A small camera motor turns on this spindle, whose far end also shows a magnet to an angle sensor. Positions run from the outer face of the farther bearing toward the camera.

1. Two bearings, 2 × 5 × 2.3 mm, at 0 to 2.3 and 2.8 to 5.1 mm, with a spacer between. Their inner rings are 2.9 mm across and must be clamped together.
2. The rotor's hub, 1.98 mm in bore, is pressed on from 5.1 to 7.3 mm and does the clamping at that end.
3. A disc magnet, 3 × 1 mm, magnetised across, sits on the axis with its free face at −1.6 mm. The sensor's board begins at −1.9 mm. The housing's bore is 5 mm.
4. The camera's 2 N act at 17 mm. Another bearing beyond it normally takes half.
5. Make 1,500 a year.

One turned piece does three jobs: journal, clamp and magnet holder. The steel has to be non-magnetic, or it would draw the magnet's field away from the sensor; 303 is, and it machines well.

The journal is 2.00 mm across and 7.3 mm long, ground together with the shoulder, so that the bearings run true and square. Even with the whole 2 N overhung, 13 mm beyond the nearer bearing's centre, bending is 2 × 13 × 32 / (π × 2³) = 33 MPa.

The head is 4 mm across, with 0.5 mm of air to the housing all round. Its last 0.3 mm tapers down to 2.9 mm, so it bears on the inner ring and not on the shield. A cup in its end, 3.04 mm wide and 0.5 mm deep, centres the magnet for bonding. With a head 1.1 mm long, the magnet's face comes out at −1.6 mm, 0.3 mm from the board.

The model, in CadQuery:

```python
"""Shaft. Its head carries the sensor magnet and bears on the outer bearing's inner ring; the bell is pressed on until rings and spacer stand solid."""

import cadquery as cq

LEAD_IN = 0.2  # chamfer at seats and spigots
GLUE_GAP = 0.04  # on diameter, for adhesive
ARM_X = -20.5
FLOOR_DEEP = 1.9
MOTOR_BEARING = (2, 5, 2.3)  # 682ZZ
SPACER = (2.05, 3, 0.5)  # between the inner rings
SLEEVE_L = 6.5
SLEEVE_X = ARM_X + FLOOR_DEEP
NOSE_X = SLEEVE_X + SLEEVE_L
INNER_BEARING_X = NOSE_X - MOTOR_BEARING[2]
OUTER_BEARING_X = INNER_BEARING_X - SPACER[2] - MOTOR_BEARING[2]
CAN_X, CAN_L = -17.4, 4.9
BELL_X, BELL_T = CAN_X + CAN_L, 1.5
PILOT_H = 1.1
SHAFT_D = MOTOR_BEARING[0]
HEAD_D, HEAD_L, HEAD_NECK_D, HEAD_NECK, CUP_DEEP = 4, 1.1, 2.9, 0.3, 0.5  # the shaft's head
SENSOR_MAGNET = (3, 1)
CRADLE_X = BELL_X + BELL_T
SHAFT_L = CRADLE_X + PILOT_H - OUTER_BEARING_X


def section(*corners):
    """The half section of a round piece, as (diameter, z)."""
    return cq.Workplane("XZ").polyline([(d / 2, z) for d, z in corners]).close()


cup, c = SENSOR_MAGNET[0] + GLUE_GAP, LEAD_IN
shaft = section(
    (0, CUP_DEEP - HEAD_L), (cup, CUP_DEEP - HEAD_L), (cup, -HEAD_L), (HEAD_D, -HEAD_L), (HEAD_D, -HEAD_NECK), (HEAD_NECK_D, 0),
    (SHAFT_D, 0), (SHAFT_D, SHAFT_L - c), (SHAFT_D - 2 * c, SHAFT_L), (0, SHAFT_L),
).revolve(360, (0, 0, 0), (0, 1, 0))

result = shaft
```
